The robot's lidar stands on a short neck above the roof. This part is the neck's visible skin and the plate on which the lidar sits.

- The roof's top is flat over a circle of about 144 mm.
- The lidar's base is 55 mm above it: 102 mm across, 0.8 kg, with four M5 threads on a 64 mm circle.
- Its screws come up from a bracket under the roof, through four spacers of 10 mm outside diameter. These reach your plate's underside and will be cut to suit, so they carry the clamping force.
- A 6 mm cable comes up the middle.

It stands in rain and sun, from -30 to +55 °C, and is seen from all sides. We build 1,000 robots a year, with one each.

A round, hollow, thin-walled cone with a closed top is a typical spun part. At 1,000 a year one simple former does it, where drawing would need a press tool. The material is 1.9 mm 3003-H14 aluminium, soft enough to spin, and powder-coated.

The foot is 132 mm across, which stays on the flat of the roof. The wall tapers to 110 mm at the top, 4 mm wider all round than the lidar, and turns in with a 3 mm inner radius.

The top's upper face is at 55 mm. Four 5.5 mm holes on the 64 mm circle take the screws, and a 30 mm hole passes the cable. The spacers press on the top from below right at the screws, so the cone's wall carries none of the clamping force and can stay thin. Its foot just meets the roof.

The model, in FreeCAD:

```python
"""Lidar collar."""

import math
import FreeCAD as App
import Part
from FreeCAD import Vector

LIDAR_PCD = 64
COLLAR_H = 55
COLLAR_D = (132, 110)
COLLAR_T = 1.9
Z = Vector(0, 0, 1)


def polar(radius, degrees):
    return radius * math.cos(math.radians(degrees)), radius * math.sin(math.radians(degrees))


def ring_of(pcd, count, first=45):
    return [polar(pcd / 2, first + k * 360 / count) for k in range(count)]


def folded(line, t, r):
    """The section of a sheet of thickness t that follows the middle line, with inner bend radius r."""
    start, corner, end = [Vector(x, 0, z) for x, z in line]
    # outward normals of the two legs
    a, b = [Vector(-way.z, 0, way.x).normalize() for way in (corner - start, end - corner)]
    middle = (a + b).normalize()
    centre = corner - (a + b) * ((r + t / 2) / (1 + a.dot(b)))

    def side(offset, radius):
        return (start + a * offset, centre + a * radius, centre + middle * radius,
                centre + b * radius, end + b * offset)

    outer = side(t / 2, r + t)
    inner = side(-t / 2, r)
    edges = [
        Part.LineSegment(outer[0], outer[1]),
        Part.Arc(outer[1], outer[2], outer[3]),
        Part.LineSegment(outer[3], outer[4]),
        Part.LineSegment(outer[4], inner[4]),
        Part.LineSegment(inner[4], inner[3]),
        Part.Arc(inner[3], inner[2], inner[1]),
        Part.LineSegment(inner[1], inner[0]),
        Part.LineSegment(inner[0], outer[0]),
    ]
    return Part.Face(Part.Wire([e.toShape() for e in edges]))


def turn(profile):
    """Revolves a profile in the XZ plane about the z axis."""
    turned = profile.revolve(Vector(0, 0, 0), Z, 360)
    return Part.makeSolid(turned.Shells[0])


def collar_section():
    """The collar's spun wall, from the hole in its top to its foot."""
    foot, top = (d / 2 - COLLAR_T / 2 for d in COLLAR_D)
    return folded([(15, COLLAR_H - COLLAR_T / 2), (top, COLLAR_H - COLLAR_T / 2), (foot, 0.2)], COLLAR_T, 3)


def make_lidar_collar():
    collar = turn(collar_section())
    holes = [Part.makeCylinder(5.5 / 2, 3, Vector(x, y, COLLAR_H), -Z) for x, y in ring_of(LIDAR_PCD, 4)]
    return collar.cut(holes)


result = make_lidar_collar()
Part.show(result)
```
